M8 screws pass right through the square tubes of a robot's frame, to hold its axle carriers and deck rails. Tightened on a hollow tube, they would squeeze it flat. A support inside has to take that force.

- The frame tube is 30 mm square with 2 mm walls, in weldable mild steel.
- The screw crosses it at right angles, through both walls, and needs a 9 mm way.
- Tightening force: 15 kN.
- Flat plates and rails lie against the frame tube, so nothing may stand proud of its faces.
- The support must stay in place when the screw is out.
- Needed: 42 a year.

A plain sleeve carries the screw's force from face to face. At 14 mm outside and 9 mm inside it has 90 mm² of section, so 15 kN gives 166 MPa, below the 235 MPa yield of S235.

It is 30 mm long, the full width of the frame tube, and passes through a 14 mm hole in both walls. Mild steel welds to the frame without trouble. Each outer edge has a 1.5 mm chamfer, which makes a groove for the weld. The bead fills it, which restores the full end face, and is dressed flush, so the plates still lie flat.

The shape suits one pass on the lathe from bright bar: drill, chamfer and part off. The weld also holds the sleeve when the screw is taken out.

CAD program (OpenSCAD, mm):

```openscad
// Crush tube.

$fn = 96;

clear_m8 = 9;
tube = 30;
crush_tube = 14;
weld_chamfer = 1.5;  // for the weld, which is dressed flush
eps = 0.01;

module rod(d, z0, z1) {
    translate([0, 0, min(z0, z1)])
        cylinder(d = d, h = abs(z1 - z0));
}

module chamfered_rod(d, z0, z1, c) {
    hull() {
        rod(d, z0 + c, z1 - c);
        rod(d - 2 * c, z0, z1);
    }
}

difference() {
    chamfered_rod(crush_tube, -tube / 2, tube / 2, weld_chamfer);
    rod(clear_m8, -tube / 2 - eps, tube / 2 + eps);
}
```
